Chips of 1.0 x 0.5 mm are picked by vacuum, and this part touches them. It sits on the end of a small sliding shaft, over a camera that looks up at it.

- The shaft is 2.365 mm in diameter, bright, with a cup in its end: 1.6 mm wide, 1.8 deep, with a 0.1 mm chamfer. A 0.8 mm air bore opens into the cup. A flat on the shaft's side keeps it from turning.
- Taking the shaft's end face as zero, the suction face lies at 2.4 mm.
- Hold 0.1 g at 60 kPa of vacuum, with margin for acceleration.
- Survive a 5 N push along the axis.
- Parts 0.9 mm tall may stand 0.2 mm from the chip's long sides.
- Let a 0.2 mm cleaning wire through.
- Look dark from below, hide the shaft's end, and let chips go cleanly.
- Keep the making cost low, at 3,000 a year.

Carbide would last longer, but cost favours hardened 420 stainless, turned and milled, then blackened for the camera. It is demagnetised so that chips do not cling.

The 1.57 mm shank is bonded into the cup, in a jig that centres it and sets the long sides of the last step square to the shaft's flat. A 2.35 mm foot rests on the shaft's end, so a 5 N push goes through metal and not through the glue. The foot also hides the bright end.

The last step is 0.8 x 0.7 mm and 1.1 mm long. It passes 0.9 mm neighbours and keeps 0.1 mm from them. A thicker 1.4 x 1.0 mm step behind it is filleted into the foot.

The bore narrows from behind in cones, 0.6 then 0.4 mm, so the finest drill cuts only about 1.4 mm. An engraved 0.3 mm mouth leaves 0.1 mm of land on each side of the chip and holds 4.2 mN, four times the load. The 0.26 mm waist passes the wire. Four engraved arms spread the suction along the chip.

CAD program (FreeCAD, mm):

```python
"""Tip, built along z from the shank's rear end. The shaft's end face lies at z = 1.7, the suction face at z = 4.1."""

import FreeCAD as App
import Part
from FreeCAD import Vector
from math import cos, radians, tan

root_radius = 0.1
funnel_angle = 60  # leads a cleaning wire from the shaft's air bore into the throat
cup_d = 1.6  # takes the tip's shank
drill_point = 118
glue_gap = 0.03
shank_length = 1.7
shank_chamfer = 0.1
foot_d = 2.35  # hides the slider's bright end from the machine's camera
foot_thick = 0.15
step_wide = 1.4
step_thick = 1.0
step_length = 1.15
step_fillet = 0.2
tip_wide = 0.8
tip_thick = 0.7
tip_length = 1.1
tip_funnel_d = 1.0
throat_d = 0.6  # keeps the finest hole short
throat_depth = 2.6
tip_hole_d = 0.4
mouth_d = 0.3  # leaves 0.1 of land on each side of a 0.5 chip
waist_d = 0.26  # where mouth and cone meet; passes a 0.2 cleaning wire
arm_length = 0.3  # four arms spread the suction along the chip, within the mouth's width
arm_angle = 20  # from the tip's long side
arm_wide = 0.08
arm_depth = 0.06
arm_vee = 60
shank_d = cup_d - glue_gap
step_z = shank_length + foot_thick
face_z = step_z + step_length + tip_length
arm_angles = (arm_angle, 180 - arm_angle, 180 + arm_angle, -arm_angle)


def cone(d, angle=drill_point):
    """The length of a tool's point over this much diameter."""
    return d / 2 / tan(radians(angle / 2))


waist_z = face_z - cone(mouth_d - waist_d, arm_vee)
tip_hole_depth = waist_z - cone(tip_hole_d - waist_d)

# Shank and foot
root_start = Vector(shank_d / 2, 0, shank_length - root_radius)
root_end = Vector(shank_d / 2 + root_radius, 0, shank_length)
root_sag = root_radius * (1 - cos(radians(45)))
root_middle = Vector(shank_d / 2 + root_sag, 0, shank_length - root_sag)
outside = Part.makePolygon([
    root_end,
    Vector(foot_d / 2, 0, shank_length),
    Vector(foot_d / 2, 0, step_z),
    Vector(0, 0, step_z),
    Vector(0, 0, 0),
    Vector(shank_d / 2 - shank_chamfer, 0, 0),
    Vector(shank_d / 2, 0, shank_chamfer),
    root_start,
])
root = Part.Arc(root_start, root_middle, root_end).toShape()
tip = Part.Face(Part.Wire(outside.Edges + [root])).revolve(Vector(0, 0, 0), Vector(0, 0, 1), 360)

# First step, blended into the foot
step = Part.makeBox(step_wide, step_thick, step_length, Vector(-step_wide / 2, -step_thick / 2, step_z))
tip = tip.fuse(step).removeSplitter()
step_edges = [e for e in tip.Edges if isinstance(e.Curve, Part.Line) and abs(e.CenterOfMass.z - step_z) < 0.01]
tip = tip.makeFillet(step_fillet, step_edges)

# Last step, with the suction face
last_step = Part.makeBox(tip_wide, tip_thick, tip_length, Vector(-tip_wide / 2, -tip_thick / 2, step_z + step_length))
tip = tip.fuse(last_step).removeSplitter()

# Air bore: each step is a cone, which leads a cleaning wire on
bore_places = [
    (0, 0), (tip_funnel_d / 2, 0), (throat_d / 2, cone(tip_funnel_d - throat_d, funnel_angle)), (throat_d / 2, throat_depth),
    (tip_hole_d / 2, throat_depth + cone(throat_d - tip_hole_d)), (tip_hole_d / 2, tip_hole_depth),
    (waist_d / 2, waist_z), (mouth_d / 2, face_z), (0, face_z), (0, 0),
]
bore = Part.Face(Part.makePolygon([Vector(r, 0, z) for r, z in bore_places]))
tip = tip.cut(bore.revolve(Vector(0, 0, 0), Vector(0, 0, 1), 360))

# Stretched X in the suction face
arm_floor = arm_wide - 2 * arm_depth * tan(radians(arm_vee / 2))
floor_z = face_z - arm_depth
section = Part.Face(Part.makePolygon([
    Vector(arm_length, -arm_wide / 2, face_z),
    Vector(arm_length, -arm_floor / 2, floor_z),
    Vector(arm_length, arm_floor / 2, floor_z),
    Vector(arm_length, arm_wide / 2, face_z),
    Vector(arm_length, -arm_wide / 2, face_z),
]))
arm_end = Part.makeCone(arm_floor / 2, arm_wide / 2, arm_depth, Vector(arm_length, 0, floor_z), Vector(0, 0, 1), 180)
arm_end.rotate(Vector(arm_length, 0, 0), Vector(0, 0, 1), -90)
arm = section.extrude(Vector(-2 * arm_length / 3, 0, 0)).fuse(arm_end).removeSplitter()
for angle in arm_angles:
    tip = tip.cut(arm.rotated(Vector(0, 0, 0), Vector(0, 0, 1), angle))

result = tip.removeSplitter()
Part.show(result)
```
